Behind this cover a belt and a moving plate run along a robot's beam; in front of it passes the tool carriage. It keeps fingers and glue out.

Heights are from the row of fixing threads, depths from the face that carries them:

- The face belongs to a ledge on the beam, from 6 mm below to 14 mm above the row. M4 threads are at 84.5 and 253.5 mm either side of the middle.
- The posts stand 556 mm apart.
- Carriage arms pass 27 mm above and 89 mm below the row.
- The carriage's back passes 4.2 mm in front of the face, screw heads included.
- Below the ledge, the moving plate runs 6.8 mm behind the face.
- That plate is 8 mm thick. Behind it, 87.5 mm below the row, a lip on the beam comes forward to 16.3 mm behind the face.
- It must come off from the front for belt work, once the carriage's front plate is off.

Make 200 a year for indoor use.

Only 4.2 mm lie between ledge and carriage, so sheet thickness and screw heads share that space. I take 1.21 mm DC01 with button-head M4 screws: 1.21 + 2.2 = 3.4 mm. Powder coat on both faces adds about 0.15 mm, which leaves 0.65 mm.

The blank is laser cut, folded and powder coated, 554 mm long and 113 mm high. That is 1 mm short of each post and 1.5 mm clear of each arm. Along the top and bottom edges a lip turns back, 6.5 mm deep from the front. The lips stiffen the long edges, and the lower one ends 1.5 mm before the moving plate. Between it and the beam's lip a slot of 11 mm stays open from below, because the plate needs its 8 mm and 1.5 mm on either side. The plate's lower edge runs 1.5 mm below this slot, so it can hit any fingertip held there, even a 12 mm test finger, which is too thick to pass. A slim finger can get in, be caught by the plate and reach the belt, about 40 mm further up. A label must tell people to switch off before they reach under the beam.

All four screws sit in one row, since the ledge is the only fixed support. The lower edge therefore hangs free for about 80 mm. A hard push there could close the 1.5 mm gap, so I would test it by hand.

The part in CadQuery (millimetres):

```python
"""Beam cover. The row of fixing threads is at Z = 441, the face that carries them at Y = 198.21, the middle at X = 0; the front looks towards -Y."""

import cadquery as cq

THIN = 1.21
BEND_R = 1.5
FRAME_X = 278
X_COVER_Y, X_COVER_Z, X_COVER_SCREW_Z = 197, (353.5, 466.5), 441
X_COVER_SCREW_X = [169 * (k - 1.5) for k in range(4)]

(low, high), lip = X_COVER_Z, X_COVER_Y + 6.5
length = 2 * (FRAME_X - 1)

inside = (
    cq.Workplane("XY", origin=(0, X_COVER_Y + THIN, low + THIN))
    .box(length, lip - X_COVER_Y - THIN, high - low - 2 * THIN, centered=(True, False, False))
    .edges("|X and <Y")
    .fillet(BEND_R)
)

screw_holes = (
    cq.Workplane("XZ", origin=(0, X_COVER_Y, X_COVER_SCREW_Z))
    .pushPoints([(x, 0) for x in X_COVER_SCREW_X])
    .circle(4.5 / 2)
    .extrude(-THIN)
)

result = (
    cq.Workplane("XY", origin=(0, X_COVER_Y, low))
    .box(length, lip - X_COVER_Y, high - low, centered=(True, False, False))
    .edges("|X and <Y")
    .fillet(BEND_R + THIN)
    .cut(inside)
    .cut(screw_holes)
)
```
